Two small wheels carry the rear of a walking toy and should hardly show. They turn together with their axle. Sizes in mm, sideways from the toy's middle.
- Axle: steel pin 1.5 across, ends at 11.0 when centred, 3.7 above the flat underside. It turns in the gearbox, whose wall ends at 9.2.
- Sideways float of axle and wheels together: 0.6. With each wheel pushed on flush with the axle's end, the float should come out right by itself.
- Slot in the body: 9.0 to 11.7 at the axle.
- Underside to ride 0.5 to 1 above the floor.
- Load: up to 0.4 N on one wheel, smooth floors.
- Pressed on by hand, to stay on.
- Need: 120,000 a year.

The float fixes the width. From the axle's end at 11.0 to the wall at 9.2 there are 1.8 mm, and 0.3 must stay free on each side. The wheel is therefore 1.5 mm long over its hub.

Of that, 1.3 is the disc and 0.2 a hub 3.5 mm across. Only the hub can touch the gearbox, close to the axle, where rubbing costs little torque.

A diameter of 8.8 mm puts the tread 0.7 below the underside. Both edges are rounded to 0.5 mm, so the wheel doesn't catch when the toy rocks sideways.

The bore is six-sided, 1.45 across flats on a 1.5 pin. The flats can crush into the corners, so a hand's push is enough and the grip still tolerates moulding variation. ABS is strong enough for 0.4 N, and injection moulding forms the bore and hub in one shot.

The model, in CadQuery:

```python
"""Ground wheel."""

import math
import cadquery as cq

SHAFT_GRIP = 0.05
LEAD = 0.3
THIN_D = 1.5
BOX_IN = 8.0
BOX_WALL = 1.2
BOX_OUT = BOX_IN + BOX_WALL
WHEEL_D = 8.8
WHEEL_HUB = 0.2
WHEEL_ROUND = 0.5
AXLE_LENGTH = 22
AXLE_FLOAT = 0.6
WHEEL_W = (AXLE_LENGTH - AXLE_FLOAT) / 2 - BOX_OUT - WHEEL_HUB


def across_corners(across_flats):
    return across_flats / math.cos(math.radians(30))


def hex_socket(length, across_flats):
    """A six-sided hole up from z = 0, with a lead-in at its top.

    Its flats crush into its corners, so it bears more interference than a round one.
    """
    seat = cq.Workplane("XY").polygon(6, across_corners(across_flats)).extrude(length)
    lead = (
        cq.Workplane("XY", origin=(0, 0, length - LEAD))
        .polygon(6, across_corners(across_flats))
        .workplane(offset=LEAD)
        .polygon(6, across_corners(across_flats + LEAD))
        .loft(ruled=True)
    )
    return seat.union(lead)


def make_ground_wheel():
    """Pressed on flush with the shaft's end, it leaves the axle its end float; the shell's slot keeps it on.

    z = 0 is the outer face, 11.0 from the toy's middle; z points inward, to the hub.
    """
    return (
        cq.Workplane("XY")
        .circle(WHEEL_D / 2)
        .extrude(WHEEL_W)
        .edges("%CIRCLE")
        .fillet(WHEEL_ROUND)
        .faces(">Z")
        .workplane(origin=(0, 0, WHEEL_W))
        .circle((THIN_D + 2) / 2)
        .extrude(WHEEL_HUB)
        .cut(hex_socket(WHEEL_W + WHEEL_HUB, THIN_D - SHAFT_GRIP))
    )


result = make_ground_wheel()
```
